Carries the shaft of a peristaltic pump through the front of its case. Distances run back from the front face of a clear shield that covers the panel, in mm.

- Shield 3 thick with a 24.6 hole; panel behind it 3 thick with a 24.2 hole and three M3 holes on a 16.5 radius, countersunk from the front.
- Shaft: 8 in diameter, in two 8 x 19 x 6 bearings. The front one begins at 5.5, with 5 between the two. Ahead of them a 10 x 16 x 4 lip seal runs on the shaft's collar.
- The rotor turns 2 in front of the shield. The belt pulley's hub begins at 27.
- Load: 88 N sideways, 18 in front of the shield, at up to 60 rpm; and a belt pull of up to 60 N downward, at 39.5.
- Dilute acid may drip on the front. 80 a year.

The 88 N acts 26.5 mm ahead of the front bearing's middle, and the bearings are 11 mm apart, so the front seat takes 88 x 37.5 / 11 = 300 N, or about 320 N with the belt's pull. The seats must also be in line. I bore one 19 mm H7 hole from the rear for both bearings, with a shoulder in front and a circlip groove behind, in the same chucking as the seal's seat.

The body is 24 mm across, which leaves 2.5 mm of wall round the bearings, and 25 mm long, which stays 2 mm short of the pulley's hub. A 1 mm lip in front keeps the seal in.

A 40 mm flange, 5 mm thick and tapped M3, pulls up behind the panel. Its screws end flush under the shield, away from the acid. The aluminium is anodised with the seats masked.

The part in FreeCAD (millimetres):

```python
"""Bearing housing. Its spigot passes the panel and the shield. The seal lies behind its lip; both bearings lie in one H7 bore, between a shoulder and a circlip."""

from math import cos, radians, sin
import FreeCAD as App
import Part
from FreeCAD import Vector

PANEL_T = 3
SHIELD_T = 3
BEARING_D = 19
BEARING_W = 6
BEARING_GAP = 5
BEARING_STACK = 2 * BEARING_W + BEARING_GAP
SEAL_D, SEAL_W = 16, 4  # radial lip seal 10 x 16 x 4
HOUSING_D, HOUSING_L, HOUSING_LIP, HOUSING_LIP_D = 24, 25, 1, 12
HOUSING_FLANGE_D, HOUSING_FLANGE_T, HOUSING_SCREW_R = 40, 5, 16.5
CIRCLIP_D, CIRCLIP_GROOVE = 20, 1.1  # DIN 472, 19 x 1
BEARING_DEPTH = HOUSING_LIP + SEAL_W + 0.5


def cylinder_down(d, length, top, x=0, y=0):
    """A cylinder of diameter d that goes down from the height top."""
    return Part.makeCylinder(d / 2, length, Vector(x, y, top - length))


def rims(body, *circles):
    """The round edges about z, each given as diameter and height."""
    rounds = [e for e in body.Edges if isinstance(e.Curve, Part.Circle)]
    return [e for e in rounds for d, z in circles if abs(2 * e.Curve.Radius - d) < 1e-4 and (e.Curve.Center - Vector(0, 0, z)).Length < 1e-4]


HOUSING_SCREWS = [(HOUSING_SCREW_R * cos(radians(a)), HOUSING_SCREW_R * sin(radians(a))) for a in (0, 120, 240)]

flange = -SHIELD_T - PANEL_T
housing = cylinder_down(HOUSING_D, HOUSING_L, 0)
housing = housing.fuse(cylinder_down(HOUSING_FLANGE_D, HOUSING_FLANGE_T, flange)).removeSplitter()
housing = housing.cut(cylinder_down(HOUSING_LIP_D, HOUSING_L, 0))
housing = housing.cut(cylinder_down(SEAL_D, HOUSING_L, -HOUSING_LIP))
housing = housing.cut(cylinder_down(BEARING_D, HOUSING_L, -BEARING_DEPTH))
housing = housing.cut(cylinder_down(CIRCLIP_D, CIRCLIP_GROOVE, -BEARING_DEPTH - BEARING_STACK))
housing = housing.makeChamfer(0.5, rims(housing, (HOUSING_D, 0), (HOUSING_D, -HOUSING_L), (BEARING_D, -HOUSING_L), (SEAL_D, -BEARING_DEPTH), (HOUSING_FLANGE_D, flange), (HOUSING_FLANGE_D, flange - HOUSING_FLANGE_T)))
for x, y in HOUSING_SCREWS:
    housing = housing.cut(cylinder_down(3, HOUSING_FLANGE_T, flange, x, y))

result = housing
Part.show(result)
```
